On top of a small quadcopter, this piece covers a 34 × 20 mm opening centred at x 10 in the upper cover and guides the power button. The cover is a dome that peaks at z 41.8 above the floor and falls to a 33 mm wide rim at z 29, with 1.8 mm holes on the centreline at x −10.5 and 30.5. The button stands at x 9: a 4.4 mm stem whose top is at z 43.1, on a 6.2 mm flange whose upper face rests at z 39.3, and it moves down 0.25 mm; a flat hand that presses with 30 N must not switch the craft off. We build 100,000 a year, and the whole craft must stay below z 50.

The shape follows the cover's dome at a distance of 0.05 mm, which is the glue film, so the bond supports the shell all round the opening. I mould it in ABS with a 0.9 mm wall. Two 1.6 mm pegs enter the cover's holes and place it while the glue sets.

Round the button hangs a collar with a 4.7 mm hole, 0.15 mm clear of the stem on each side. Its lower face is at z 39.6. That traps the flange but leaves it 0.3 mm free, so the canopy never preloads the switch.

A dished rim stands at z 43.5 round the hole, 0.4 mm above the button. A flat hand lands on the rim, while a fingertip still reaches into the 6.6 mm dish. The front is raked and the lower edge arched.

The model, in CadQuery:

```python
"""Canopy."""

import math
import cadquery as cq

DRAFT = 0.6
LEAN = math.tan(math.radians(DRAFT))
RING_TOP = 29
PLAN = [(-52, 0), (-50.5, 4.4), (-46.5, 8.1), (-40, 11.3), (-30, 14.1), (-15, 15.9), (0, 16.4), (15, 16), (27, 15.1), (34, 14.2), (38.3, 12), (40.5, 7), (41, 0)]
DOME = [(25.5, -52.3, 41.1, 16.5), (RING_TOP, -52, 41, 16.4), (31, -50.8, 40.7, 16), (33, -47, 39.8, 15), (35, -39.5, 38.2, 13.5), (37, -30, 35.5, 11.5), (39, -18.5, 31, 8.8), (40.6, -7, 25, 5.9), (41.5, 0, 19, 3.6), (41.8, 4, 14.5, 2)]
CANOPY_FRONT, CANOPY_WALL, GLUE = [(-22.5, 30.5), (-13, 41)], 0.9, 0.05
CANOPY_EDGE = [(-22.5, 30.5), (5, 33.5), (30, 29.6)]
CANOPY_PEGS = [(-10.5, 0, 37.8), (30.5, 0, 36.8)]
PEG_D = 1.6
BUTTON_X = 9
BUTTON_D = 4.4
FLANGE_Z = 39.3
BUTTON_FLOAT = 0.3
GUARD_R, GUARD_TOP = 3.5, 43.5  # a dished rim that stands above the button
COLLAR_Z = FLANGE_Z + BUTTON_FLOAT  # the button rests on the switch, clear of the canopy's collar


def waterline(z, front, tail, half):
    """The body's plan, stretched from front to tail and to a half width."""
    loop = PLAN + [(x, -y) for x, y in PLAN[-2:0:-1]]
    runs = [0]
    for a, b in zip(loop, loop[1:] + loop[:1]):
        runs.append(runs[-1] + math.dist(a, b))
    start, end, widest = PLAN[0][0], PLAN[-1][0], max(y for _, y in PLAN)
    points = [cq.Vector(front + (x - start) * (tail - front) / (end - start), y * half / widest, z) for x, y in loop]
    return cq.Wire.assembleEdges([cq.Edge.makeSpline(points, periodic=True, parameters=runs)])


def inset(rows, depth):
    """Waterlines that lie depth inside those given, measured square to the surface."""
    out = []
    for k, (z, front, tail, half) in enumerate(rows):
        a, b = rows[max(k - 1, 0)], rows[min(k + 1, len(rows) - 1)]
        side, fore, aft = (math.atan2(way * (b[i] - a[i]), b[0] - a[0]) for i, way in ((3, 1), (1, -1), (2, 1)))
        along = lambda slope: depth * (1 - math.sin(side) * math.sin(slope)) / math.cos(slope)
        out.append((z + depth * math.sin(side), front + along(fore), tail - along(aft), half - depth * math.cos(side)))
    return out


def dome(depth):
    """The surface that lies depth inside the upper body."""
    rows = inset(DOME, depth)
    rows[0] = (rows[0][0] - 0.3, *rows[0][1:])
    return cq.Solid.makeLoft([waterline(*row) for row in rows])


def post(at, d, z0, z1):
    """A round boss or hole with draft: d across at z1, wider at z0."""
    height = abs(z1 - z0)
    return cq.Solid.makeCone(d / 2 + LEAN * height, d / 2, height, cq.Vector(*at, z0), cq.Vector(0, 0, z1 - z0))


def canopy_side():
    """The canopy's side outline, drawn out across the body: a raked front and an arched lower edge."""
    a, b, c = CANOPY_EDGE
    d = CANOPY_FRONT[1]
    return (
        cq.Workplane("XZ")
        .moveTo(*a)
        .threePointArc(b, c)
        .lineTo(60, c[1])
        .lineTo(60, 60)
        .lineTo(d[0] + (d[0] - a[0]) * (60 - d[1]) / (d[1] - a[1]), 60)
        .close()
        .extrude(30, both=True)
    )


middle = dome(-GLUE - CANOPY_WALL / 2)

posts = cq.Workplane(obj=post((BUTTON_X, 0), BUTTON_D + 2.3, 45, COLLAR_Z))
for x, y, z in CANOPY_PEGS:
    posts = posts.union(post((x, y), PEG_D, 45, z))
posts = posts.intersect(middle)

guard = (
    cq.Workplane("XZ", origin=(BUTTON_X, 0, GUARD_TOP))
    .polyline([(0, -3), (GUARD_R + 2.8, -3), (GUARD_R + 0.4, 0), (GUARD_R - 0.2, 0), (BUTTON_D / 2, -0.7), (0, -0.7)])
    .close()
    .revolve(360, (0, 0, 0), (0, 1, 0))
    .cut(middle)
)

button_hole = cq.Workplane("XY", origin=(BUTTON_X, 0, COLLAR_Z)).circle(BUTTON_D / 2 + 0.15).extrude(5)

result = (
    cq.Workplane(obj=dome(-GLUE - CANOPY_WALL))
    .cut(dome(-GLUE))
    .intersect(canopy_side())
    .union(posts)
    .union(guard)
    .cut(button_hole)
)
```
